One arm of a forked closing lever pivots on this screw, which has to come out for service with a hexagon key. Distances are from the spindle axis. The screw enters from the fixture's base face at 101.6 mm, through a bore 13.5 mm wide, to a seat at 84 mm. From there the cast iron is tapped M10 for 19 mm and drilled 8.5 mm the rest of the way. The arm lies between 44 and 36.5 mm, with a 6 mm hole; nothing may stand out past its inner face. The base bolts flat to a table, so the head must stay below it. The lever swings 17° and puts up to 420 N across the pivot. Build rate is 500 a year, one in each.

Reaching the arm from the base face makes this a long cantilever, and that sets its section. The thread ends at 69 mm and the load sits near 40.7 mm, so the 8 mm shank sees 420 × 28.3 / 50.3 = 236 MPa. Quenched and tempered 42CrMo4 bar carries that without further heat treatment, and the whole screw is turned from it.

The tip is 5.96 mm thick and 7 mm long, and ends 0.8 mm short of the arm's inner face. The shoulder behind it stops 0.3 mm from the arm, so it locates the lever sideways without pinching it.

The M10 thread has a relief under the head, so the head seats squarely. The head is 13 mm across and 7 mm high, which leaves it 10.6 mm below the base face, and has a 6 mm hexagon socket.

The model, in FreeCAD:

```python
"""Long pivot screw."""

import math

import FreeCAD as App
import Part
from FreeCAD import Vector

PLAY = 0.04
YOKE_OUT = 44
STUD_RELIEF = 3
M10_RELIEF = 7.8
PIVOT_D, PIVOT_TIP, PIVOT_SHANK_D, PIVOT_X = 6, 7, 8, YOKE_OUT + 0.3
PIVOT_HEAD_D = 13
PIVOT_HEAD_H = 7
PIVOT_SOCKET = 6
SOCKET_DEPTH = 3.5
PIVOT_THREAD = 15
LONG_PIVOT_SEAT = 84


def section(outside):
    """Half section of a round piece; the outline is (diameter, height), from the bottom up."""
    outline = [(0, outside[0][1]), *outside, (0, outside[-1][1])]
    points = [Vector(d / 2, 0, z) for d, z in outline]
    return Part.Face(Part.makePolygon(points + points[:1]))


def chamfered(d, length, edge):
    """Outline of a cylinder with both edges broken; a negative edge gives a bore."""
    return [(d - 2 * edge, 0), (d, abs(edge)), (d, length - abs(edge)), (d - 2 * edge, length)]


def pivot_outside(seat):
    """A pivot screw, from the face under its head; its shoulder locates the yoke."""
    shoulder = PIVOT_X - seat
    return [(PIVOT_D - 1, shoulder - PIVOT_TIP), (PIVOT_D - PLAY, shoulder - PIVOT_TIP + 0.5), (PIVOT_D - PLAY, shoulder),
            (PIVOT_SHANK_D, shoulder), (PIVOT_SHANK_D, -PIVOT_THREAD), (10, 1 - PIVOT_THREAD),
            (10, -STUD_RELIEF), (M10_RELIEF, -STUD_RELIEF), (M10_RELIEF, 0),
            *chamfered(PIVOT_HEAD_D, PIVOT_HEAD_H, 0.3)]


seat = LONG_PIVOT_SEAT

screw = section(pivot_outside(seat)).revolve(Vector(0, 0, 0), Vector(0, 0, 1), 360)

corner_r = PIVOT_SOCKET / 2 / math.cos(math.pi / 6)
corners = [Vector(corner_r * math.cos(i * math.pi / 3), corner_r * math.sin(i * math.pi / 3), PIVOT_HEAD_H)
           for i in range(6)]
socket = Part.Face(Part.makePolygon(corners + corners[:1])).extrude(Vector(0, 0, -SOCKET_DEPTH))
screw = screw.cut(socket)
screw = screw.cut(Part.makeCylinder(PIVOT_SOCKET / 2, SOCKET_DEPTH + 0.5, Vector(0, 0, PIVOT_HEAD_H), Vector(0, 0, -1)))

result = screw.removeSplitter()
Part.show(result)
```
